Design the tooling plate for a slide's carriage. Origin: middle of its underside; x across, y along travel.

- It rests on two 8 mm ribs at x ±27, with M4 threads at y ±22 and ±46.
- Hollow 4 mm sleeves at (27, 34) and (-27, -34), pressed 3 mm in and sealed by 4 x 1 mm O-rings, locate it. One passes grease into the carriage, whose two sleeve holes both lead to its grease ways. Feed it from a drive-in nipple, 5 mm shank; the plate must work turned round.
- Tooling: M5 square nuts on top at x ±8, M3 ones in the long edges.
- Ring seats, 7 mm: x ±14.5 at y ±15 and ±55; x ±35 at y 0. 6 mm: x 0 at y ±16.5, ±24.5, ±32.5. Depth 1.6 mm; 3 mm at x ±35, y 32.5 and y -16.5.
- M3 under the rings at y ±15 and ±24.5; M4 switch flag at (-34.5, ±38).

Body width 90 mm; height limit 20 mm. Loads: 9,080 N down, 3,990 N sideways. 300 yearly.

Slots along the whole length make this an extrusion, in 6063-T6, faced, drilled and anodised black. The outermost rings, at y ±55, need 58.5 mm; 4 mm of metal beyond them gives a length of 125 mm. The width is the body's 90 mm.

It is 14 mm thick. The two top slots are 6.5 mm deep and leave 7.5 mm below them for the grease ways. Each long edge has a smaller slot for the M3 nuts.

Two further slots, 9 mm wide, run above the ribs. Eight M4 screws sink through their floors, with 3.5 mm of plate under the heads. At about 4 kN each and a friction of 0.15 they hold 4.8 kN, more than the side load.

Grease goes from the nipple through a slanting 2.5 mm hole to a cross hole and one sleeve. The cross hole is drilled from the long edge, where an M3 x 3 set screw with threadlocker closes it. The other sleeve's hole is alike, and the two lie diagonally, so the plate also feeds the carriage when turned round.

The model, in CadQuery:

```python
"""Connection plate."""

import math
import cadquery as cq


class Bore:
    def __init__(self, d, depth, drill=None, drill_depth=None):
        self.d, self.depth, self.drill, self.drill_depth = d, depth, drill, drill_depth


SIDES = (1, -1)
MOUTH = 0.3
DRILL_POINT = 118
DIE_R = 0.4  # least corner radius of the extrusions
CLEAR = {2.5: 2.9, 3: 3.4, 4: 4.5}
WIDTH = 90
TRACK_X = 27  # middle of each of the carriage's ribs
RIB_TAP_YS = (22, 46)
RIB_PIN_Y = 34
NIPPLE_HOLE = Bore(4.98, 4.5, 4.9, 5.2)
RIB_TAPS = [(s * TRACK_X, e * y) for s in SIDES for e in SIDES for y in RIB_TAP_YS]
RIB_PINS = [(s * TRACK_X, e * RIB_PIN_Y) for s in SIDES for e in SIDES]
PORTS = [RIB_PINS[0], RIB_PINS[-1]]  # two pin holes lead to the carriage's grease ways, so that the plate feeds them either way round
PORT = PORTS[-1]
PLATE_L, PLATE_T, PLATE_R = 125, 14, 1
TOP_SLOT_X, TOP_SLOT = 8, (5.2, 3.5, 9, 6.5)  # neck, lip, room, depth, for DIN 562 M5 nuts
EDGE_SLOT_Z, EDGE_SLOT = 8.2, (3.4, 1.8, 5.8, 4.2)  # for DIN 562 M3 nuts
SCREW_SLOT_X, SCREW_SLOT = 26.5, (9, 3.5, 10, 6.5)  # above the ribs, for the plate's screws
PLATE_CBORE, PLATE_SEAT = 7.5, 3.5
RING_X, RING_YS, OUTER_RING_X, ROW_Y, ROW_PITCH = 14.5, (15, 55), 35, 24.5, 8  # outer seats clear the screw slots
RING_SEATS = {  # H7, for centring rings; diameter and depth: places
    (7, 1.6): [(s * RING_X, e * y) for s in SIDES for e in SIDES for y in RING_YS],
    (7, 3): [(s * OUTER_RING_X, 0) for s in SIDES],
    (6, 1.6): [(0, e * ROW_Y - k * ROW_PITCH) for e in SIDES for k in (0, 1)],
    (6, 3): [(0, e * ROW_Y + ROW_PITCH) for e in SIDES],
}
RING_TAPS = [(s * RING_X, e * RING_YS[0]) for s in SIDES for e in SIDES] + [(0, e * ROW_Y) for e in SIDES]
RING_TAP = Bore(3, 6.2, 2.5, 7.2)
FLAG_Y, FLAG_X, MARK_X = 38, -34.5, -20.5
FLAG_TAPS, FLAG_TAP = [(FLAG_X, e * FLAG_Y) for e in SIDES], Bore(4, 6, 3.3, 7.5)  # for a switch flag
MARKS, MARK = [(MARK_X, e * FLAG_Y) for e in SIDES], Bore(1.2, 0.8)
LOCATOR_HOLE = Bore(4, 3, 3.9, 4.2)
ORING_SEAT = Bore(6.5, 0.75)
PLATE_NIPPLE_Z = 3.5
PLATE_CROSS_Z, PLATE_CROSS = 2.8, Bore(3, 4, 2.5, 34.5)
PLATE_WAY, PLATE_WAY_X, PLATE_WAY_ANGLE = Bore(2.5, 31.5), 1, 21
PLATE_WAY_AT = (PLATE_WAY_X, -PLATE_L / 2, PLATE_NIPPLE_Z)
PLATE_WAY_ALONG = cq.Vector(-math.sin(math.radians(PLATE_WAY_ANGLE)), math.cos(math.radians(PLATE_WAY_ANGLE)), 0)


def facing(way, at):
    """The place of a hole or fastener whose mouth or head looks along way."""
    return cq.Location(cq.Plane(origin=at, normal=way))


def both_sides(half):
    """A whole outline from its right half; corners are (x, y, radius)."""
    return half + [(-x, y, r) for x, y, r in reversed(half)]


def point_length(d):
    return d / 2 / math.tan(math.radians(DRILL_POINT / 2))


def drilled(bore, mouth=MOUTH):
    """The room of a hole, down from z = 0, with its lead-in and the drill's point."""
    points = [(0, 0), (bore.d + 2 * mouth, 0), *[(bore.d, -mouth)] * bool(mouth), (bore.d, -bore.depth)]
    if bore.drill_depth:
        points += [(bore.drill, -bore.depth), (bore.drill, -bore.drill_depth), (0, -bore.drill_depth - point_length(bore.drill))]
    else:
        points += [(0, -bore.depth - point_length(bore.d))]
    section = cq.Workplane("XZ").polyline([(d / 2, z) for d, z in points]).close()
    return section.revolve(360, (0, 0), (0, 1)).val()


def t_slot(sizes, r=DIE_R):
    """Corners of a T-slot as (across, depth, radius)."""
    neck, lip, room, depth = sizes
    return both_sides([(-neck / 2, 0, r), (-neck / 2, lip, r), (-room / 2, lip, r), (-room / 2, depth, r)])


def plate_corners():
    side = WIDTH / 2
    return both_sides([
        (side, 0, 0),
        *[(side - depth, EDGE_SLOT_Z + a, r) for a, depth, r in t_slot(EDGE_SLOT)],
        (side, PLATE_T, PLATE_R),
        *[(SCREW_SLOT_X - a, PLATE_T - depth, r) for a, depth, r in t_slot(SCREW_SLOT, 0)],
        *[(TOP_SLOT_X - a, PLATE_T - depth, r) for a, depth, r in t_slot(TOP_SLOT)]])


corners = plate_corners()
part = cq.Workplane("XZ").polyline([c[:2] for c in corners]).close().extrude(PLATE_L / 2, both=True)
for radius in (DIE_R, PLATE_R):
    spots = [c[:2] for c in corners if c[2] == radius]
    part = (
        part.edges("|Y")
        .filter(lambda e: any(math.dist((e.Center().x, e.Center().z), p) < 1e-4 for p in spots))
        .fillet(radius)
    )

top = cq.Workplane("XY", origin=(0, 0, PLATE_T))
part = part.copyWorkplane(top).pushPoints(RIB_TAPS).cboreHole(CLEAR[4], PLATE_CBORE, PLATE_T - PLATE_SEAT)
for (d, depth), points in RING_SEATS.items():
    part = part.copyWorkplane(top).pushPoints(points).hole(d, depth)
for points, bore in ((RING_TAPS, RING_TAP), (FLAG_TAPS, FLAG_TAP), (MARKS, MARK)):
    for x, y in points:
        part = part.cut(drilled(bore, 0).moved(cq.Location((x, y, PLATE_T))))

for x, y in PORTS:
    part = part.cut(drilled(LOCATOR_HOLE, ORING_SEAT.depth + MOUTH).moved(facing((0, 0, -1), (x, y, 0))))
part = part.cut(cq.Workplane("XY").pushPoints(PORTS).circle(ORING_SEAT.d / 2).extrude(ORING_SEAT.depth))

# Grease way from the nipple to the hollow locating sleeve
part = (
    part.cut(drilled(NIPPLE_HOLE).moved(facing((0, -1, 0), (0, -PLATE_L / 2, PLATE_NIPPLE_Z))))
    .cut(drilled(PLATE_WAY, 0).moved(facing(PLATE_WAY_ALONG * -1, PLATE_WAY_AT)))
    .cut(drilled(PLATE_CROSS).moved(facing((-1, 0, 0), (-WIDTH / 2, PORT[1], PLATE_CROSS_Z))))
)

result = part
```
